- Job: one of two feet under a drone's belly. It bears on the top of a carton carried below, gives the carton's strap a side to stick to, and stands on the ground when there is no carton.
- Datum: centre of the foot on the flat underside of the belly plate.
- Two thread-forming screws, 1.7 mm, come down through the plate 5.5 mm ahead of and behind the centre, and enter the foot by 3.9 mm.
- The carton's top lies 6.1 mm below the datum and slopes 3.2°, lower toward the tail.
- The strap is 10 mm wide and sticks to the rear half of the outboard side, up to 5.5 mm high.
- Flat room on the plate: 8 mm wide, 22 mm long.
- Loads: about 2.5 N standing; under 1 N from the strap.
- 1,000,000 a year, the same piece on both sides.

The sole must lie flat on a sloping carton, so I cut it at 3.2°. The foot is 6.1 mm high in the middle and a little higher at the tail end. The slope runs only fore and aft, so one moulding serves left and right. But its outline and screws are the same end for end, and a foot screwed on back to front would have its sole 6.5° off the carton. So a peg stands on its top, 1.2 mm wide and 0.8 mm high, 8 mm ahead of the centre. I ask the plate's designer for a 1.6 mm hole through the plate there, on both sides, to take it. On a foot turned round, the peg meets solid plate and holds that end 0.8 mm off, which the fitter can see.

It is PC-ABS, 19 mm long and 6.4 mm wide at the top. That leaves a nearly upright side for most of the strap's width; its rear edge runs past the rounded corner. The sides draw in slightly toward the sole, which also lets the piece leave its mould.

Both pilot holes are 1.4 mm wide and 4.5 mm deep, which takes the 3.9 mm of screw with some room at the tip and stays closed at the sole. Between them I core out a pocket that leaves about 1.5 mm at the sides and sole, because a solid block would sink as it cools. The ends round the screws stay over 3 mm thick, twice the other walls, and can still sink a little. Pocket and pilots open upward, so a single core forms them and the plate hides them.

The model, in FreeCAD:

```python
"""Rear foot."""

import math
import FreeCAD as App
import Part
from FreeCAD import Vector

PILOT = 1.4
KEEL = [(15.5, -67.5, 4), (23.3, -60.7, 5), (26, -50), (28, -35), (28, 42, 2.5), (21, 46, 4), (19, 52, 8), (18, 66.5, 2.5)]
FOOT_AT, FOOT_LENGTH, FOOT_WIDTH, FOOT_HEIGHT = (20.6, -42), 19, 6.4, 6.1
FOOT_SCREWS = [(FOOT_AT[0], FOOT_AT[1] + s * 5.5) for s in (1, -1)]
CARTON_PITCH = math.degrees(math.atan2(FOOT_HEIGHT, KEEL[-1][1] - 0.9 - FOOT_AT[1]))


def tan(degrees):
    return math.tan(math.radians(degrees))


def box(u0, u1, v0, v1, r, z):
    """A rectangular wire with rounded corners at height z."""
    k = r * (1 - math.sqrt(0.5))

    def line(a, b):
        return Part.LineSegment(Vector(*a, z), Vector(*b, z)).toShape()

    def arc(a, b, c):
        return Part.Arc(Vector(*a, z), Vector(*b, z), Vector(*c, z)).toShape()

    return Part.Wire([
        line((u0 + r, v0), (u1 - r, v0)),
        arc((u1 - r, v0), (u1 - k, v0 + k), (u1, v0 + r)),
        line((u1, v0 + r), (u1, v1 - r)),
        arc((u1, v1 - r), (u1 - k, v1 - k), (u1 - r, v1)),
        line((u1 - r, v1), (u0 + r, v1)),
        arc((u0 + r, v1), (u0 + k, v1 - k), (u0, v1 - r)),
        line((u0, v1 - r), (u0, v0 + r)),
        arc((u0, v0 + r), (u0 + k, v0 + k), (u0 + r, v0)),
    ])


def make_rear_foot():
    """Hangs from z = 0; its sole slopes like the top of the carton under the aircraft."""
    w, l = FOOT_WIDTH / 2, FOOT_LENGTH / 2
    foot = Part.makeLoft([
        box(-w + 0.5, w - 0.5, -l + 1.5, l - 1.5, 1.6, -FOOT_HEIGHT - 1),
        box(-w, w, -l, l, 2, 0),
    ], True, True)

    sole = [(-12, -FOOT_HEIGHT - 12 * tan(CARTON_PITCH)), (12, -FOOT_HEIGHT + 12 * tan(CARTON_PITCH)), (12, -12), (-12, -12)]
    outline = Part.makePolygon([Vector(-5, y, z) for y, z in sole + sole[:1]])
    foot = foot.cut(Part.Face(outline).extrude(Vector(10, 0, 0)))

    depth = FOOT_HEIGHT - 1.5
    d = depth * tan(2)
    pocket = Part.makeLoft([
        box(-w + 1.5 + d, w - 1.5 - d, -3.4 + d, 3.4 - d, 0.8 - d, -depth),
        box(-w + 1.5, w - 1.5, -3.4, 3.4, 0.8, 0),
    ], True, True)
    foot = foot.cut(pocket)

    for _, y in FOOT_SCREWS:
        foot = foot.cut(Part.makeCylinder(PILOT / 2, 4.5, Vector(0, y - FOOT_AT[1], -4.5)))

    # enters a 1.6 hole in the plate, so that the foot seats only one way round
    pin = Part.makeCone(0.6, 0.6 - 0.8 * tan(3), 0.8, Vector(0, 8, 0))
    return foot.fuse(pin)


result = make_rear_foot()
Part.show(result)
```
